- Holds 240 ml of kibble in a rocking toy, feeds three outlets, and closes them by turning 20°. It lifts out for rinsing.
- Datum: floor point on the upright axis; heading 0 through an outlet.
- Bowl: inside radius 88, centred at height 90. The outlets, 120° apart, are 20 wide at the waist, with lips at radius 63, height 26.
- Pivot: a fixed disc of radius 33, from height 18 to 20.
- Stops and support: 1.2 mm radial ribs at 30°, 150° and 270°, tops at 16.5.
- Clicks: racks from 60°, 180° and 300° onward, facing outward at radius 38.9, top at 15, notches 0.65 deep every 4°.
- Deck above: flat, at 53.5.
- A thumb works it through the outlet at 240°, with about 5 N.
- Straight-pull mould; 30,000 a year.

Polypropylene rinses clean, slides on the bowl and bends repeatedly, so the click springs can be part of the moulding. The shell is 1.4 mm thick, and the outside radius of 87.6 leaves 0.4 mm to the bowl.

The floor is level at 25 mm out to radius 35, then rises at 7°, so food stays put until the toy rocks. Behind each outlet a stepped chute narrows to a gate about 22 mm wide. That is wider than the outlet's waist, which therefore does the metering. Turning by 20° moves the gate 22 mm at the lip and shuts it off.

A skirt runs round the pivot disc with 0.2 mm of play. Its three notches sit on the ribs and stop the turn at both ends. Three hanging pawls, 7 x 1.3 mm, click in the racks.

The thumb tab stands at the top edge and reaches just past the bowl's outer face. The chutes are open from below, so the mould needs no side cores.

CAD program (FreeCAD, mm):

```python
"""Chamber insert. The dark dish that holds the food, with a stepped chute behind each outlet. It turns to narrow or shut them, and lifts out for washing."""

import FreeCAD as App
import Part
from FreeCAD import Vector
from math import asin, cos, degrees, radians, sin, sqrt, tan

WALL = 2.0
DRAFT, RIB_DRAFT = 1.0, 0.6
TAPER, RIB_TAPER = tan(radians(DRAFT)), tan(radians(RIB_DRAFT))
DOME_D, DOME_H, RIM_Z = 190, 85, 58
DOME_R = (DOME_D**2 / 4 + DOME_H**2) / (2 * DOME_H)
BOWL_R = 90
BOWL_TOP = 62
OUTLETS = 3
BALLAST_TOP = 14
POCKET_IN = 30.8
CAP_R = 33
INSERT_WALL, INSERT_PLAY = 1.4, 0.4
INSERT_R = BOWL_R - WALL - INSERT_PLAY
FLOOR_Z, FLOOR_R, FLOOR_SLOPE = 25, 35, 7  # level in the middle, and rising from there to the outlets' lips
MOUTH_HALF, THROAT_HALF, GATE_HALF, CHUTE_FLARE = 14.8, 12.4, 11.3, 1  # the chute narrows in two steps, to a gate that is wider than the outlet's waist
CHUTE_X, CHUTE_Z = 60, 40  # where those half widths hold
STEP_R, STEP_CENTRE = 86.5, 98  # the curve of the outer step
GATE_X, KNEE_Z, STEP_SLOPE = 49, 35, 46  # the inner step stands upright behind the gate, and slopes from its knee
SHUT_TURN = 20
KEY_AT = 30
KEY_T = 1.2
KEY_TOP = 16.5
SKIRT_IN, SKIRT_END, SKIRT_FLARE = CAP_R + 0.15, 12, 2
PAWL_AT, PAWL_R, PAWL_W, PAWL_T, PAWL_END, PAWL_BITE = 60, 40, 7, 1.3, 13.3, 0.45  # three pawls hold about 0.4 Nm, 5 N at the thumb tab
RACK_R = 38.9
RACK_TOP = 15
RACK_FLANK = 35
THUMB_Y, THUMB_W, THUMB_H, THUMB_X = -13.7, 2.8, 2.6, 82
DECK_Z = 53.5
FLANGE_TOP = BOWL_TOP + WALL
INSERT_TOP = DECK_Z - INSERT_PLAY

UP = Vector(0, 0, 1)


def polar(radius, angle):
    return radius * cos(radians(angle)), radius * sin(radians(angle))


def bowl_z(radius, r):
    return BOWL_R - sqrt(radius**2 - r**2)


def polygon(points):
    """A flat face with these corners."""
    return Part.Face(Part.makePolygon(points + points[:1]))


def tapered(lower, upper):
    """The solid between two outlines whose sides are parallel."""
    faces = [polygon(lower), polygon(upper)]
    for i in range(len(lower)):
        faces.append(polygon([lower[i - 1], lower[i], upper[i], upper[i - 1]]))
    return Part.makeSolid(Part.makeShell(faces))


def around(shape, count, start=0):
    """Copies of a shape, spread evenly about the upright axis from the heading start."""
    return [shape.rotated(Vector(0, 0, 0), UP, start + i * 360 / count) for i in range(count)]


def turned(points):
    """An (r, z) outline revolved about the upright axis."""
    return polygon([Vector(r, 0, z) for r, z in points]).revolve(Vector(0, 0, 0), UP, 360)


def bowl_ball(radius, top):
    """The part of a sphere about the bowl's centre that lies below a height."""
    return Part.makeSphere(radius, Vector(0, 0, BOWL_R), UP, -90, degrees(asin((top - BOWL_R) / radius)), 360)


def chute_wedge(half, draft=DRAFT):
    """A slab on the outlet's axis that flares outward, and narrows upward by draft."""
    def width(x, z):
        flare = radians(CHUTE_FLARE)
        return half + (x - CHUTE_X) * tan(flare) + (CHUTE_Z - z / cos(flare)) * tan(radians(draft))

    def outline(z):
        return [Vector(20, -width(20, z), z), Vector(DOME_R, -width(DOME_R, z), z),
                Vector(DOME_R, width(DOME_R, z), z), Vector(20, width(20, z), z)]

    return tapered(outline(0), outline(BOWL_TOP))


def within(solid, outline):
    """What lies of a solid within an (x, z) outline."""
    face = polygon([Vector(x, -BOWL_R / 2, z) for x, z in outline])
    return face.extrude(Vector(0, BOWL_R, 0)).common(solid)


def above_floor(below=0):
    """All that lies above the insert's floor, and down to that far below it."""
    middle = FLOOR_Z - below
    return turned([(0, middle), (FLOOR_R, middle), (DOME_R, middle + (DOME_R - FLOOR_R) * tan(radians(FLOOR_SLOPE))), (DOME_R, FLANGE_TOP), (0, FLANGE_TOP)])


def chute_recess(grow):
    """The stepped recess behind an outlet. Grown by a wall, it is the bulge that the food meets."""
    back, knee = GATE_X + INSERT_WALL - grow, KNEE_Z + grow * tan(radians(45 - STEP_SLOPE / 2))
    outline = [(back - (knee - BALLAST_TOP) * TAPER, BALLAST_TOP), (BOWL_R, BALLAST_TOP), (BOWL_R, RIM_Z), (back + (RIM_Z - knee) / tan(radians(STEP_SLOPE)), RIM_Z), (back, knee)]
    step = Part.makeCylinder(STEP_R - grow, BOWL_R, Vector(0, -BOWL_R / 2, STEP_CENTRE), Vector(0, 1, 0))
    mouth = within(chute_wedge(MOUTH_HALF + grow), outline).cut(step)
    throat = within(chute_wedge(THROAT_HALF + grow), outline)
    return mouth.fuse(throat).removeSplitter()


def chute_channel(below):
    """The way from the gate to the outlet, down to that far below the floor."""
    channel = within(chute_wedge(GATE_HALF, -2), [(GATE_X - 2, BALLAST_TOP), (BOWL_R, BALLAST_TOP), (BOWL_R, RIM_Z), (GATE_X - 2, RIM_Z)])
    return channel.common(above_floor(below))


def chute_coring():
    """What is open from below, beside the chute's floor and under it."""
    return chute_recess(0).cut(chute_channel(INSERT_WALL))


def insert_skirt():
    """Turns on the pivot disc. Its three notches take the bowl's ribs; turned wrongly, it stands on them."""
    root = FLOOR_Z - INSERT_WALL / 2
    lean, outside = (root - SKIRT_END) * RIB_TAPER, SKIRT_IN + INSERT_WALL
    corners = [polar(POCKET_IN, 0), polar(PAWL_R, 0), polar(PAWL_R, -SHUT_TURN), polar(POCKET_IN, -SHUT_TURN)]
    notch = polygon([Vector(x, y, SKIRT_END) for x, y in corners]).extrude(Vector(0, 0, KEY_TOP - SKIRT_END))
    half, flare = KEY_T / 2 - (KEY_TOP - bowl_z(BOWL_R - WALL, POCKET_IN)) * RIB_TAPER, SKIRT_END + SKIRT_FLARE
    for heading, side in ((0, 1), (-SHUT_TURN, -1)):
        outline = [(-side, SKIRT_END), (side * (half + SKIRT_FLARE), SKIRT_END), (side * (half + 0.05), flare), (side * half, KEY_TOP), (-side, KEY_TOP)]
        flank = polygon([Vector(POCKET_IN, y, z) for y, z in outline]).extrude(Vector(PAWL_R - POCKET_IN, 0, 0))
        notch = notch.fuse(flank.rotated(Vector(0, 0, 0), UP, heading)).removeSplitter()
    skirt = turned([(SKIRT_IN, root), (SKIRT_IN + lean, SKIRT_END + 0.4), (SKIRT_IN + lean + 0.4, SKIRT_END), (outside - lean, SKIRT_END), (outside, root)])
    return skirt.cut(around(notch, 3, KEY_AT))


def insert_pawl():
    """A blade that hangs from the floor, with a ridge that lies in the bowl's rack."""
    root, inner = FLOOR_Z - INSERT_WALL / 4, PAWL_R - PAWL_T / 2
    nose = RACK_R - PAWL_BITE - (root - RACK_TOP) * RIB_TAPER
    base = 0.1 + (inner - nose) / tan(radians(RACK_FLANK + 15))

    def outline(z):
        inset = (root - z) * RIB_TAPER
        slip = inset * tan(radians((RACK_FLANK + 15) / 2))
        half = [(nose + inset, 0.1 - slip), (inner + inset, base - slip),
                (inner + inset, PAWL_W / 2 - inset), (inner + PAWL_T - inset, PAWL_W / 2 - inset)]
        return [Vector(x, -y, z) for x, y in half] + [Vector(x, y, z) for x, y in reversed(half)]

    return tapered(outline(PAWL_END), outline(root))


def thumb_outline(root, inset, z):
    """The thumb tab's rounded rectangle, made smaller by inset all round."""
    radius = 0.8
    left, right = root + radius, THUMB_X - radius
    front, rear = THUMB_Y - THUMB_W / 2 + radius, THUMB_Y + THUMB_W / 2 - radius
    arcs = [Part.makeCircle(radius - inset, Vector(x, y, z), UP, angle, angle + 90)
            for x, y, angle in ((right, rear, 0), (left, rear, 90), (left, front, 180), (right, front, 270))]
    edges = []
    for i, arc in enumerate(arcs):
        edges += [arc, Part.makeLine(arc.Vertexes[1].Point, arcs[(i + 1) % 4].Vertexes[0].Point)]
    return Part.Wire(edges)


# Cheeks of the gate
cheeks = within(chute_wedge(GATE_HALF + INSERT_WALL + 0.2), [(GATE_X + 0.5, KNEE_Z - 2), (BOWL_R, KNEE_Z - 2), (BOWL_R, RIM_Z), (GATE_X + 1.5, RIM_Z)])
chute = chute_recess(INSERT_WALL).fuse(cheeks).removeSplitter()

room = bowl_ball(INSERT_R - INSERT_WALL, BOWL_TOP).common(above_floor())
for shape in around(chute, OUTLETS):
    room = room.cut(shape)

dish = bowl_ball(INSERT_R, INSERT_TOP).common(above_floor(INSERT_WALL)).cut(room)
channel, coring, pawl = chute_channel(0), chute_coring(), insert_pawl()
for shape in around(channel, OUTLETS) + around(coring, OUTLETS):
    dish = dish.cut(shape)
dish = dish.fuse(insert_skirt()).removeSplitter()
for shape in around(pawl, 3, PAWL_AT):
    dish = dish.fuse(shape)

# Thumb tab, which travels across the top of the rear outlet, from one edge of it to the other
root = sqrt(STEP_R**2 - (STEP_CENTRE - INSERT_TOP + THUMB_H) ** 2) + 0.5
tab = Part.makeLoft([thumb_outline(root, THUMB_H * TAPER, INSERT_TOP - THUMB_H), thumb_outline(root, 0, INSERT_TOP)], True, True)
dish = dish.fuse(tab.rotated(Vector(0, 0, 0), UP, -120)).removeSplitter()

result = dish
Part.show(result)
```
